- Job: join a drone's landing leg to its skid; two of these parts make one joint.
- Datum: where the axes of leg and skid cross. z runs up the leg, y along the skid, x across both.
- Leg: tube 20 mm outside, 16 mm bore, ending at z = 12.
- Skid: tube 16 mm outside, running through, with a 3.2 mm hole along x at the datum.
- Foam sleeves on the skid begin 22 mm from the datum at the nearest.
- Load: about 250 N along the leg in a hard landing. The skid must neither turn nor slide.
- Mud, stones, pesticide, sun.
- Must come apart with hand tools when a leg or skid is bent.
- 2,400 a year.

Splitting the joint in the plane of both tubes lets it open for repair. It also lays both tube seats open to the mould's pull, so the tool needs no slides. The shape is symmetrical along the skid, so one mould makes both halves.

PA6-GF30 takes knocks and needs no corrosion protection. The walls round the tubes are 3 mm. Each half stops 0.5 mm short of the middle plane, so the screws grip the tubes before the halves meet.

The leg is held over 30 mm and stands on a step. Two ears beside the leg take clamp screws. A third screw passes through a boss and the skid's hole, and stops the skid turning or sliding.

The joint is 34 mm long on the skid, which leaves 5 mm to the nearest foam.

The model, in OpenSCAD:

```openscad
// Tee half.

$fn = 96;

CLEAR = 3.4;  // M3
SKID_D = 16;
LEG_D = 20;
LEG_FOOT = 12;
TEE_WALL = 3;
TEE_Y = 17;
TEE_TOP = 42;
TEE_GAP = 0.5;
TEE_EAR = [17, 33];
TEE_EAR_T = 4.5;
TEE_BOSS = 12;

TEE_SCREWS = [for (j = [1, -1]) [j * TEE_EAR[0], TEE_EAR[1]]];

skid = SKID_D / 2 + TEE_WALL;
leg = LEG_D / 2 + TEE_WALL;
eps = 0.01;

// Revolves an (r, z) outline about z.
module spin(profile) {
    rotate_extrude() polygon(profile);
}

// Stands its children on the YZ plane, rising along x.
module on_yz() {
    rotate([90, 0, 90]) children();
}

module tapered_peg(r, h, taper) {
    cylinder(h = h, r1 = r, r2 = r - h * tan(taper));
}

// The tubes' seats in a skid tee.
module tee_room() {
    rotate([90, 0, 0])
        cylinder(h = 2 * TEE_Y + 4, d = SKID_D, center = true);
    spin([
        [0, 0],
        [SKID_D / 2 - 0.5, 0],
        [LEG_D / 2 - 1.2, LEG_FOOT - 0.3],
        [LEG_D / 2, LEG_FOOT],
        [LEG_D / 2, TEE_TOP + 2],
        [0, TEE_TOP + 2]
    ]);
}

module tee_body() {
    rotate([90, 0, 0])
        spin([
            [0, -TEE_Y],
            [skid - TEE_WALL - 1, -TEE_Y],
            [skid, 0.8 - TEE_Y],
            [skid, TEE_Y - 0.8],
            [skid - TEE_WALL - 1, TEE_Y],
            [0, TEE_Y]
        ]);
    spin([
        [0, 0],
        [skid - 1, 0],
        [leg, LEG_FOOT],
        [leg, TEE_TOP - 0.8],
        [leg - TEE_WALL - 1, TEE_TOP],
        [0, TEE_TOP]
    ]);
    on_yz() {
        hull()
            for (p = TEE_SCREWS)
                translate(p) tapered_peg(5, TEE_EAR_T, 1);
        tapered_peg(5, TEE_BOSS, 2);
    }
}

difference() {
    tee_body();
    translate([TEE_GAP - 100, -50, -50]) cube(100);
    tee_room();
    on_yz()
        for (p = [each TEE_SCREWS, [0, 0]])
            translate(p) cylinder(h = TEE_BOSS + eps, d = CLEAR);
}
```
